- Job: joins a bolted rear plate to the sloping tongue that holds a vehicle's 50 mm tow ball.
- Front neighbour: the plate's flat rear face, upright, 300 mm wide and 108 high. Take the point 2 mm above its centre as datum.
- Rear neighbour: the tongue's flat front face, 64 mm wide, flat from 37 mm below the datum's level to 31 mm above it. It crosses the datum's horizontal line 99.6 mm behind the plate and leans toward the vehicle at the top, 67 degrees from level.
- The ball's centre lies 202 mm behind the plate and 4 mm above that line.
- Load: 3 kN straight back, when the vehicle is dragged out of mud. A rope may also pull well off to one side.
- Both joints are permanent. 120 a year, outdoors.

A straight pull passes only 4 mm above the line between the two faces, so the part is nearly a plain tie. What sizes it is a rope that pulls sideways. At the worst, 3 kN square to the vehicle bends it with 3 × 202 = 606 N m at the plate.

I use 40 x 40 x 3 square tube in mild steel. Its section modulus of about 5,000 mm³ keeps that case near 120 MPa, about half of yield. The straight pull gives only 3,000 N / 431 mm² = 7 MPa. A flat bar would be as good in the straight pull but weak to one side.

The front end is sawn square and the rear end 23 degrees off square, so both ends meet their faces all round for a fillet weld. Measured along the axis it is 99.6 mm long. The 40 mm width leaves 12 mm of tongue on each side for the bead.

The part in FreeCAD (millimetres):

```python
"""Hitch beam.

x points to the rear, z up; the brief's datum lies at x = 875, y = z = 0. HITCH_Z and TONGUE_Z are heights above the ground, and serve only to find the beam's length.
"""

import math
import FreeCAD as App
import Part
from FreeCAD import Vector

REAR_X = 740
POST_X = 100
CHANNEL = 50
RAIL = 40
TUBE_WALL = 3
TUBE_R = 4
HITCH_Z = 372
HITCH_T = 10
TONGUE_T = 12
TONGUE_Z = 324
TONGUE_X = 1008
TONGUE_SLOPE = 67
Y = Vector(0, 1, 0)


def sin(degrees):
    return math.sin(math.radians(degrees))


def tan(degrees):
    return math.tan(math.radians(degrees))


def square_bar(size, length, r, x):
    """A bar along +x from the given x, with its long edges rounded."""
    bar = Part.makeBox(length, size, size, Vector(x, -size / 2, -size / 2))
    return bar.makeFillet(r, [e for e in bar.Edges if e.BoundBox.XLength > length / 2])


def square_tube(size, length, x):
    outside = square_bar(size, length, TUBE_R, x)
    inside = square_bar(size - 2 * TUBE_WALL, length, TUBE_R - TUBE_WALL, x)
    return outside.cut(inside)


def saw(shape, x, slope):
    """Takes off what lies on the outer side of a plane through x, sloping from the horizontal."""
    waste = Part.makeBox(300, 300, 300, Vector(0, -150, -150))
    waste.Placement = App.Placement(Vector(x, 0, 0), App.Rotation(Y, slope - 90))
    return shape.cut(waste)


HITCH_X = REAR_X + POST_X + CHANNEL / 2
BEAM_END = TONGUE_X - (HITCH_Z - TONGUE_Z) / tan(TONGUE_SLOPE) - TONGUE_T / sin(TONGUE_SLOPE)

beam = square_tube(RAIL, 200, HITCH_X + HITCH_T)
result = saw(beam, BEAM_END, TONGUE_SLOPE)
Part.show(result)
```
